- Carries a gas valve above the steel floor of a heater cabinet, so that its weight does not hang on the pipe threads.
- Datum: the floor's top face, directly under the valve's fixing hole.
- The valve's underside is 163 mm up and has one M8 threaded hole, 15 mm deep, facing down. A heat shield's foot, 1.5 mm thick, lies between valve and stand.
- The pipe runs along x. Depending on how far its taper threads screw up, the hole may end 4 mm either way along x.
- The bolt is put in and tightened from below, after the stand is fixed to the floor.
- Load: 100 N downward, for the valve and its share of the pipe.
- Warm, damp air. 300 a year.

The bolt must be reached from below, so the stand is a C, open on three sides. It is a strip of 3 mm S235, 36 mm wide, laser cut and folded, then welded to the floor and powder coated with it.

The top face lies 161.5 mm above the floor, which leaves the 1.5 mm for the shield's foot. The hole is a slot of 17 x 9 mm along the pipe, so an M8 bolt can follow the valve 4 mm either way.

The upright stands 25 mm to one side of the slot's middle, and 29 mm from a bolt at its far end. With 100 N the moment is then 2,900 N mm. The strip's section modulus is 36 x 3² / 6 = 54 mm³, so the stress is 54 MPa, far below the 235 MPa yield. The foot is as long as the top and gives the weld its length.

CAD program (CadQuery, mm):

```python
"""Valve stand."""

import cadquery as cq

SHEET, PLATE = 1.5, 3
FLOOR_Z = 118
BURNER_Z = 321
SHIELD_Z = BURNER_Z - 40 - SHEET
STAND_BOLT_Z = SHIELD_Z - PLATE

top = STAND_BOLT_Z + PLATE / 2 - FLOOR_Z

# The folded sheet is a rounded block less its inside; x = -25 and top lie at the middle of the sheet's thickness.
inside = (
    cq.Workplane("XY", origin=(-25 + PLATE / 2, 0, PLATE))
    .box(50 - PLATE / 2, 36, top - PLATE * 1.5, centered=(False, True, False))
    .edges("|Y and <X")
    .fillet(PLATE)
)
stand = (
    cq.Workplane("XY", origin=(-25 - PLATE / 2, 0, 0))
    .box(50 + PLATE / 2, 36, top + PLATE / 2, centered=(False, True, False))
    .edges("|Y and <X")
    .fillet(2 * PLATE)
    .cut(inside)
)

slot = (
    cq.Workplane("XY", origin=(0, 0, top))
    .slot2D(17, 9)  # for the make-up of the pipe threads
    .extrude(PLATE, both=True)
)

result = stand.cut(slot)
```
